- Holds a small light projector on the outside of a truck, at an angle that is set on site and then clamped.
- Projector: a 46 mm square body, 50 long, with an M5 thread in the middle of each end. Lens and lead stand up to 28 from its axis.
- Mounting face: upright sheet steel with two M5 screws, level, 22 apart.
- The lead enters the wall through an 18 mm hole, centred 24 above those screws. Its grommet is 19.5 across.
- The projector must turn freely about its long axis.
- People grab it: 300 N in any direction.
- Three per truck, 900 a year.

Threads in both ends of the projector suggest a U: its arms clamp the body, and the two end screws are pivot and lock in one. The bracket is S235, 4 mm thick, laser cut and bent twice, 50 mm wide inside.

The pivot sits 46 mm from the wall. The body's corners swing on a radius of at most 32.5 mm, and the base's inner face is 42 mm away. That leaves room for the heads of the mounting screws at any angle.

The strip is 26 mm wide. Its upper edge is then 13 mm above the screws, and the grommet starts at 24 − 9.75 = 14.25 mm.

A sideways pull of 300 N at the pivot, 46 mm out, gives 13.8 N·m, or 6.9 in each arm. Over 26 × 4² / 6 = 69 mm³ that is 100 MPa, below the yield of S235. A sideways pull on the lens acts up to 28 mm further out. The clamped body ties the arms together, so these further 8.4 N·m don't bend them: they pull on one arm and push on the other, 54 mm apart, with 156 N. The base takes that pull and the arm's 6.9 N·m at the nearer mounting screw, 16 mm away: 9.4 N·m. Beside the screw's 5.5 mm hole, (26 − 5.5) × 4² / 6 = 55 mm³ are left. That is 172 MPa, below the yield of 235. Sheet of 3 mm would leave only 31 mm³ and reach 304 MPa, so it wouldn't hold 300 N there. With 4 mm of sheet to pass, the mounting screws are M5 × 12. A pull on the lens, sideways or any other way, is still to be tested. The arms' ends are rounded, since they stand out where people pass.

CAD program (FreeCAD, mm):

```python
"""Projector bracket, drawn lying on its back: the wall is at z = 0, Z points away from it, and Y points up on the truck."""

import FreeCAD as App
import Part
from FreeCAD import Vector

SIDES = (-1, 1)  # to either side of the middle
SKIN = 4  # the bracket's sheet; 3 would yield beside the mounting screws
LINE_WIDE = 50
LINE_REACH = 46
LINE_SCREWS = 22


def clear(d):
    """Clearance hole for a metric screw, ISO 273 medium."""
    return {3: 3.4, 4: 4.5, 5: 5.5, 6: 6.6, 8: 9, 10: 11, 12: 13.5, 16: 17.5}[d]


wide = LINE_WIDE
reach = LINE_REACH
high = 26
screws = LINE_SCREWS

half, end = wide / 2 + SKIN, reach + high / 2

# Outside of the bent sheet, with the ends of its arms rounded
bracket = Part.makeBox(2 * half, high, end, Vector(-half, -high / 2, 0))
bends = [e for e in bracket.Edges
         if abs(e.CenterOfMass.z) < 0.01 and abs(e.CenterOfMass.x) > half - 0.01]
bracket = bracket.makeFillet(2 * SKIN, bends)
corners = [e for e in bracket.Edges
           if e.CenterOfMass.z > end - 0.01 and abs(e.CenterOfMass.y) > high / 2 - 0.01]
bracket = bracket.makeFillet(high / 2 - 2, corners)

# Space between the arms
inside = Part.makeBox(wide, 2 * high, end, Vector(-wide / 2, -high, SKIN))
bends = [e for e in inside.Edges
         if abs(e.CenterOfMass.z - SKIN) < 0.01 and abs(e.CenterOfMass.x) > wide / 2 - 0.01]
bracket = bracket.cut(inside.makeFillet(SKIN, bends))

# Mounting screws, and the screws through the arms
for s in SIDES:
    bracket = bracket.cut(Part.makeCylinder(clear(5) / 2, SKIN + 2, Vector(s * screws / 2, 0, -1)))
bracket = bracket.cut(Part.makeCylinder(clear(5) / 2, 2 * half + 2, Vector(-half - 1, 0, reach), Vector(1, 0, 0)))

result = bracket.removeSplitter()
Part.show(result)
```
